In a fibre microscope a tiny blue LED has to look like an even patch of light. This part does that, and it also carries a small condenser lens.

Take heights from the floor of the recess that it lies in. The recess is 8.6 mm square with 1 mm corners, and its floor has an opening of about 7.2 x 7.0 mm, through which the light goes down. The LED's face, 1.2 x 1.6 mm, is centred at 1.1 mm, and the circuit board's underside is at 0.9 mm. The condenser is a glass half-ball, 4 mm across and 0.04 g, bonded by its flat face to the underside of this part, in the middle.

It runs indoors, at 0 to 40 °C. We need 5,000 a year, and the tool should cost next to nothing.

Frosted PET film scatters the light, lies flat and is cut with a steel-rule die, which is about the cheapest tool there is.

The piece is 8.2 mm square, so it drops into the recess with 0.2 mm on each side and, when centred, rests on at least 0.5 mm of floor all round, enough for a line of glue. The corners have a 1 mm radius, which suits both the recess and a bent steel rule.

At 0.2 mm thick it carries the 0.04 g lens without trouble and stays 0.7 mm below the board. The frosted side faces the LED. The lens is bonded to the clear side, because glue would fill the frosting and spoil it just where the light is needed.

The model, in CadQuery:

```python
"""Diffuser."""

import cadquery as cq

DIFFUSER_W = 8.2
DIFFUSER_T = 0.2

result = (
    cq.Workplane("XY")
    .rect(DIFFUSER_W, DIFFUSER_W)
    .extrude(DIFFUSER_T)
    .edges("|Z")
    .fillet(1)
)
```
